- Behind a polished column, a support tube enters through a 16.5 mm hole. This part hides the hole's edge and stops the tube from turning or dropping inside.
- Column: 50 mm outside, vertical.
- Support tube: 16 mm outside, knurled at its end, with a flat 7 mm from its axis along the last 3.5 mm. The flat must face straight up or down, because the tube's far end is shaped to the column's bore.
- The tube's end finishes level with this part's outer face, 3 mm behind the column. A nut, 16 mm across flats, tightens on the tube.
- The two are handled as one piece whenever the user resets the height.
- Room: a cable clip may end 16 mm below the axis.
- Four per stand, 40,000 a year.

The nut's pull goes down the support tube, so this part only locates and covers. Sintered steel suits it: the hollow face, the flat face and the shaped bore all come out of one die along one axis.

The hollow, 25 mm in radius, fits the column and can't turn on it. The bore is 15.98 mm, a light press on the knurled tube that keeps the pair together in the hand. A flat in the bore, 7.1 mm from the axis, meets the tube's flat with 0.1 mm of play, so they go together at one angle only. The bore takes the tube through either face, so whoever presses them must see that the hollow faces the tube's far end.

The outside is 25 mm in diameter. It overlaps the hole by 4 mm all round and stays 3.5 mm clear of the cable clip. The thickness is 3 mm at the middle, rising to about 6 mm at the sides.

The model, in CadQuery:

```python
"""Rear saddle, lying on its outer face: Z points forward to the column, Y up along it; the origin is on the support tube's axis."""

import math

import cadquery as cq

TUBE_D = 50
SADDLE_D = 25
REAR_SADDLE_T = 3
CRUSH_D = 16
CRUSH_PRESS = 0.02
KEY_Y = 7
KEY_PLAY = 0.1


def keyed_bore(depth):
    r = (CRUSH_D - CRUSH_PRESS) / 2
    y = KEY_Y + KEY_PLAY
    x = math.sqrt(r**2 - y**2)
    return (
        cq.Workplane("XY")
        .moveTo(-x, y)
        .threePointArc((0, -r), (x, y))
        .close()
        .extrude(depth)
    )


thickness = REAR_SADDLE_T
bore = keyed_bore(SADDLE_D)

tube = (
    cq.Workplane("XZ")
    .center(0, thickness + TUBE_D / 2)
    .circle(TUBE_D / 2)
    .extrude(SADDLE_D, both=True)
)

ring = (
    cq.Workplane("XY")
    .circle(SADDLE_D / 2)
    .extrude(thickness + SADDLE_D / 2)
    .cut(bore)
    .cut(tube)
)

result = ring
```
